On the deck of a wooden toy rover, two upright rails carry dummy circuit boards. A low frame should surround the rails' feet and tie them together.

Datum: midway between the rails, on the line of the driven axle; y rearwards.
- Rails: 2 mm plates centred 4.5 mm to either side. The first 2 mm above the deck, from y −2.5 to 27.8, passes through the frame. Below it each rail has two feet, at y 1 to 6 and 19 to 24, that press into slots in the deck and hold rails and frame there.
- The frame lies flat on the deck and is pushed on before the rails.
- Free deck: y −15 to 35; 11 mm to either side.
- It carries no load beyond the thumb that presses the rails in.
- It should look like equipment, not a bare plate.
- No glue; sheets within 0.1 mm.
- 30,000 a year.

The rails pass through the frame with their first 2 mm above the deck, so a 2 mm plywood plate fills that height. The laser cuts it in one pass.

Two slots, 30.3 mm long less the usual 0.06 mm of grip, hold the rails. Most of the wood between them is cut away, which leaves an open frame. The window stops 2.5 mm short of the slots' rear ends, so there each rail is held on both faces. Along the window a nib on the outer wall presses the rail inwards.

The rim beside the slots is just under 2 mm wide, the frame's most delicate part until the rails are in. Behind, the plate widens from 15 to 20 mm, and it ends at y −10.5 and 34, inside the free deck. A 1.8 mm hole in front and an 8 by 1.6 mm slot behind are there for looks.

The part in build123d (millimetres):

```python
"""Deck frame."""

import math
from build123d import *

T = 2  # basswood ply
PLY_SPREAD = 0.1  # the sheets are sanded and graded to this, either way
GRIP = 0.06  # every slot is this much under its tab
NIB, NIB_WIDTH = 0.14, 0.8  # a nib on both walls crushes: 0.34 in all, and 0.14 if tab and slot each stray 0.1
RIGHT_LEFT = (-1, 1)


def step(point, angle, along, across=0):
    """The point that lies so far along a direction, and so far to its left."""
    c, s = math.cos(math.radians(angle)), math.sin(math.radians(angle))
    return point[0] + along * c - across * s, point[1] + along * s + across * c


def heading(a, b):
    return math.degrees(math.atan2(b[1] - a[1], b[0] - a[0]))


RAIL_X = 4.5
RAIL_SPAN = (-2.5, 27.8)
FRAME_OUTLINE = [(5, -10.5), (7.5, -8), (7.5, 18), (10, 22.5), (10, 31), (7, 34)]
FRAME_HOLE, FRAME_SLOT, RAIL_LAP = ((0, -6.5), 1.8), ((0, 30.8), (8, 1.6)), 2.5


def outline(points, radius=0, mode=Mode.ADD):
    face = Face(Wire.make_polygon([Vector(*p) for p in points]))
    add(face.fillet_2d(radius, face.vertices()) if radius else face, mode=mode)


def window(points, radius=0.4):
    outline(points, radius, Mode.SUBTRACT)


def flipped(points):
    return [(-x, y) for x, y in reversed(points)]


def both_halves(points):
    return points + [p for p in flipped(points) if p[0]]


def strip(xs, ys, mode=Mode.ADD):
    with Locations((sum(xs) / 2, sum(ys) / 2)):
        Rectangle(abs(xs[1] - xs[0]), abs(ys[1] - ys[0]), mode=mode)


def tight(span):
    return min(span) + GRIP / 2, max(span) - GRIP / 2


def ply(middle):
    return middle - T / 2, middle + T / 2


def roomy(span):
    """Wide enough for the thickest sheets."""
    spare = PLY_SPREAD * round(abs(span[1] - span[0]) / T) / 2
    return min(span) - spare, max(span) + spare


def nibbed(xs, ys, x_nib, y_nib=0):
    """The corners of a slot with a nib in the middle of its x walls, and of its y walls."""
    corners = [(max(xs), min(ys)), (max(xs), max(ys)), (min(xs), max(ys)), (min(xs), min(ys))]
    points = []
    for a, b, nib in zip(corners, corners[1:] + corners[:1], (x_nib, y_nib) * 2):
        wall = [(-NIB_WIDTH / 2, 0), (0, nib), (NIB_WIDTH / 2, 0)] if nib else []
        points += [a, *(step(a, heading(a, b), math.dist(a, b) / 2 + along, high) for along, high in wall)]
    return points


def gripping(span, walls):
    """A notch grips its tab's width. A mortise, one ply across, grips its thickness too."""
    if math.isclose(abs(walls[1] - walls[0]), T):
        return nibbed(tight(span), roomy(walls), NIB, NIB)
    return nibbed(tight(span), walls, NIB)


def slot_y(xs, ys, form=gripping):
    window([(x, y) for y, x in form(ys, xs)], 0)


def holes(diameter, *places):
    with Locations(*places or [(0, 0)]):
        Circle(diameter / 2, mode=Mode.SUBTRACT)


with BuildPart() as piece:
    with BuildSketch():
        outline(both_halves(FRAME_OUTLINE), 1)
        strip([s * (RAIL_X - T / 2 + 2 * NIB) for s in RIGHT_LEFT], (tight(RAIL_SPAN)[0], RAIL_SPAN[1] - RAIL_LAP), Mode.SUBTRACT)
        for s in RIGHT_LEFT:
            slot_y(ply(s * RAIL_X), RAIL_SPAN)
        holes(FRAME_HOLE[1], FRAME_HOLE[0])
        with Locations(FRAME_SLOT[0]):
            Rectangle(*FRAME_SLOT[1], mode=Mode.SUBTRACT)
    extrude(amount=T)

result = piece.part
```
